- It closes the underside of a small servo and keeps the motor and a terminal board from dropping.
- Heights are from the servo's underside; positions from the case centre, positive toward the lead.
- Mates with the case at 1.8 mm. The case is about 35.2 × 14.7 mm outside there and 32.2 × 12.7 mm inside, with a screw post filling each inner corner.
- Four 1.6 mm screws on 31.8 × 11.3 mm, heads 2.5 × 0.7 mm, must not stand below the underside.
- Board: 20.4 × 10.4 mm, from -10.8 to 9.6, underside at 1.6 mm, with solder joints 0.3 mm high under it.
- Motor: 12 mm across at -8.9, back at 2.2 mm.
- A rubber grommet's inner flange, 6.0 mm wide and 0.8 mm thick, stands inside the lead-end wall and reaches down to 1.3 mm.
- Make 200,000 a year. Dry use.

There is little height here, so the floor sets everything. It is 1.1 mm thick, which leaves 0.5 mm under the board for joints of 0.3 mm. Two ribs, 0.4 mm high, stop 0.1 mm short of the board and back it between its joints. A separate pad ends 0.15 mm below the motor.

ABS, injection moulded, takes lip, tray, ribs and pad in one shot. The lip is 0.5 mm high with 0.06 mm of play a side and follows the screw posts, so the cover locates itself before the screws go in. It is open beside the motor and at the grommet's flange.

Each corner is relieved by 0.7 mm, the height of a screw head. The heads end level with the underside and still clamp 1.1 mm of plastic.

CAD program (CadQuery, mm):

```python
"""Bottom cover."""

import math
import cadquery as cq

CASE_L = 35.5
CASE_W = 15.0
CORNER_R = 1.0
DRAFT = 0.5
SLOPE = math.tan(math.radians(DRAFT))
WALL = 1.0
END_WALL = 1.5
RIB = 0.9
BLEND = 0.25
ROOT_R = 0.3  # in inside corners
LEAD_IN = 0.3
PLAY = 0.06  # a side, at lips and pockets
SMALL_GAP = 0.1
END_FLOAT = 0.15
BASE_Z, SEAM_Z = 1.8, 16.7
BASE_INSET = (SEAM_Z - BASE_Z) * SLOPE  # the middle case narrows toward the bottom cover
LOWER_ROOM = (CASE_L - 2 * (END_WALL + BASE_INSET), CASE_W - 2 * (WALL + BASE_INSET))
SCREW_HEAD_H = 0.7
SCREW_X, SCREW_Y = 31.8, 11.3
SCREW_CLEAR_D = 1.75
POST_D = 3.8
POST_R = 1.3
RELIEF_D, RELIEF_H = 2.7, SCREW_HEAD_H
FLOOR_T, BASE_LIP_H = 1.1, 0.5
PAD_L = 2.8
OUTPUT_X = 6.1
OUTPUT_CENTRES, MOTOR_CENTRES = 8.45, 6.55
PIN_X = OUTPUT_X - OUTPUT_CENTRES
MOTOR_X = PIN_X - MOTOR_CENTRES
MOTOR_L = 12.0
MOTOR_Z = 14.2
MOTOR_TAG_Y = 3.8
CRADLE_BACK = 3.0
BOARD_W = 10.4
BOARD_T = 0.6
BOARD_Z = MOTOR_Z - MOTOR_L - BOARD_T
BOARD_RIBS_X = (-4.0, 4.0)
INNER_FLANGE_W = 6.0
GROMMET_X = CASE_L / 2 - BASE_INSET
ABOVE = (True, True, False)


def level(z):
    return cq.Workplane("XY", origin=(0, 0, z))


def rounded_rect(length, width, radius):
    return cq.Sketch().rect(length, width).vertices().fillet(radius).reset()


def case_outline(inset=0.0):
    return rounded_rect(CASE_L - 2 * inset, CASE_W - 2 * inset, CORNER_R - inset)


def room_outline(length, width, inset=0.0):
    """A room of the case with a screw post filling each corner, drawn in all round by inset."""
    post = rounded_rect(2 * (POST_D + inset), 2 * (POST_D + inset), POST_R + inset)
    return (
        cq.Sketch()
        .rect(length - 2 * inset, width - 2 * inset)
        .rarray(SCREW_X + POST_D, SCREW_Y + POST_D, 2, 2)
        .face(post, mode="s")
        .reset()
        .vertices()
        .filter(lambda v: max(abs(v.X) - length / 2, abs(v.Y) - width / 2) > -inset - 0.001)
        .fillet(ROOT_R)
        .reset()
    )


lip_outside, lip_inside = room_outline(*LOWER_ROOM, PLAY), room_outline(*LOWER_ROOM, PLAY + RIB)

# The cover narrows downward from the seam with the middle case
cover = (
    cq.Workplane(cq.Plane((0, 0, BASE_Z), (1, 0, 0), (0, 0, -1)))
    .placeSketch(case_outline(BASE_INSET))
    .extrude(BASE_Z, taper=2 * DRAFT)
    .faces(cq.selectors.DirectionMinMaxSelector(cq.Vector(0, 0, 1), False))
    .edges()
    .fillet(BLEND)
)

# Corner reliefs for the screw heads
cover = cover.cut(
    level(0)
    .rarray(SCREW_X + RELIEF_D, SCREW_Y + RELIEF_D, 2, 2)
    .placeSketch(rounded_rect(2 * RELIEF_D, 2 * RELIEF_D, RELIEF_D / 2))
    .extrude(RELIEF_H)
)

# Locating lip round a shallow tray, open at the grommet and beside the motor
cover = (
    cover.union(level(BASE_Z).placeSketch(lip_outside).extrude(BASE_LIP_H))
    .faces(">Z")
    .edges()
    .chamfer(LEAD_IN)
)
cover = cover.cut(level(FLOOR_T).placeSketch(lip_inside).extrude(BASE_Z))
cover = cover.cut(
    level(FLOOR_T)
    .center(GROMMET_X - END_WALL - 3 * WALL / 2, 0)
    .box(3 * WALL, INNER_FLANGE_W + 2 * SMALL_GAP, BASE_Z, centered=ABOVE)
)
cover = cover.cut(
    level(BASE_Z).center(MOTOR_X, 0).box(2 * CRADLE_BACK, CASE_W, BASE_LIP_H, centered=ABOVE)
)

# Two ribs back the board and keep its joints off the floor, and a pad backs the motor
cover = cover.union(
    level(FLOOR_T)
    .pushPoints([(x, 0) for x in BOARD_RIBS_X])
    .slot2D(BOARD_W - WALL, WALL, 90)
    .extrude(BOARD_Z - SMALL_GAP - FLOOR_T)
)
cover = cover.union(
    level(FLOOR_T)
    .center(MOTOR_X - MOTOR_TAG_Y, 0)
    .slot2D(PAD_L, WALL + SMALL_GAP, 90)
    .extrude(MOTOR_Z - MOTOR_L - END_FLOAT - FLOOR_T)
)
cover = cover.cut(
    level(0).rarray(SCREW_X, SCREW_Y, 2, 2).circle(SCREW_CLEAR_D / 2).extrude(BASE_Z)
)

result = cover
```
